Mortar and sealant leave the gun through this piece, which must reach 12 mm into a joint 12 mm wide. A screw cap with a 38 mm hole in its 4 mm floor, a 55.2 mm bore and a 2 mm radius between them presses it onto the end of an aluminium barrel. The barrel's mouth is flared from 49.6 to 51.2 mm over the last 1.6 mm, and the joint must hold 10 bar without a loose seal. A piston with a 35 mm face stops against the back of it. Users rinse it after each job, and 50,000 are needed a year.

Hardened mortar should come off easily, so I mould it in PP, parted at the flange.

- The spout is flat, about 10 mm thick and 33 mm wide, and runs nearly straight for the last 14 mm. With 2.5 mm walls the slot is 5 x 28 mm.
- Two sloping cheeks lead from the 37.4 mm round root into the spout, so the paste is not held up at a step. The passage narrows all the way to the tip, and the core can draw out backwards.
- The flange is 52.6 mm across and 1.8 mm thick. Its front edge is rounded to clear the radius in the cap.
- Behind the flange a short cone has the slope of the barrel's flare. It touches while the flange still stands 0.2 mm off the barrel's end, so tightening the cap wedges it in and makes the seal.
- The passage is 32.4 mm wide at the back, so the 35 mm piston face stops on the flange.

The model, in FreeCAD:

```python
"""Nozzle."""

from math import radians, tan

import FreeCAD as App
import Part
from FreeCAD import Vector

BARREL_D = 52
BARREL_WALL = 1.2
FLARE = 0.8  # the barrel's mouth is spread by this on the radius
NOZZLE_D, NOZZLE_TIP_D, NOZZLE_L, NOZZLE_WALL = 37.4, 33.4, 50.5, 2.5
SPOUT_T, SPOUT_L, CHEEK_L, SPOUT_EDGE = 10, 15, 19, 2.4
FLANGE_D, FLANGE_T, FLANGE_EDGE = 52.6, 1.8, 0.9
CONE_L, CONE_TIP, TAKE_UP = 1.7, 0.7, 0.2  # the cap wedges this cone into the barrel's flare


def slope(angle):
    return tan(radians(angle))


BORE = BARREL_D - 2 * BARREL_WALL


def spout(inset, start):
    """A cone with two sloping cheeks and a flat end: the nozzle's outside, or its passage."""
    half, knee = SPOUT_T / 2 - inset, NOZZLE_L - SPOUT_L - inset / 3
    root = NOZZLE_D / 2 - inset
    side = [(half, NOZZLE_L + 1), (half + SPOUT_L * slope(1), knee), (root, knee - CHEEK_L), (root + 2, start - 1)]
    profile = side + [(-y, z) for y, z in reversed(side)]
    points = [Vector(-NOZZLE_D, y, z) for y, z in profile + profile[:1]]
    cheeks = Part.Face(Part.makePolygon(points)).extrude(Vector(2 * NOZZLE_D, 0, 0))
    knees = [e for e in cheeks.Edges if all(abs(v.Z - knee) < 0.01 for v in e.Vertexes)]
    cheeks = cheeks.makeFillet(3 + inset, knees)

    cone = Part.makeCone(root, NOZZLE_TIP_D / 2 - inset, NOZZLE_L - start, Vector(0, 0, start))
    body = cheeks.common(cone)
    edges = [e for e in body.Edges if not isinstance(e.Curve, (Part.Line, Part.Circle))]
    return body.makeFillet(SPOUT_EDGE - 0.7 * inset, edges)


flange = Part.makeCylinder(FLANGE_D / 2, FLANGE_T, Vector(0, 0, -FLANGE_T))
flange = flange.makeFillet(FLANGE_EDGE, [e for e in flange.Edges if e.CenterOfMass.z > -0.01])

root = BORE / 2 + FLARE + TAKE_UP / 2
r, tip = root - CONE_L / 2, -FLANGE_T - CONE_L
wedge = Part.makeCone(r, root, CONE_L, Vector(0, 0, tip)).cut(
    Part.makeCone(r - CONE_TIP, r - CONE_TIP - 0.1, CONE_L, Vector(0, 0, tip))
)

result = spout(0, 0).fuse(flange).cut(spout(NOZZLE_WALL, -FLANGE_T)).fuse(wedge).removeSplitter()
Part.show(result)
```
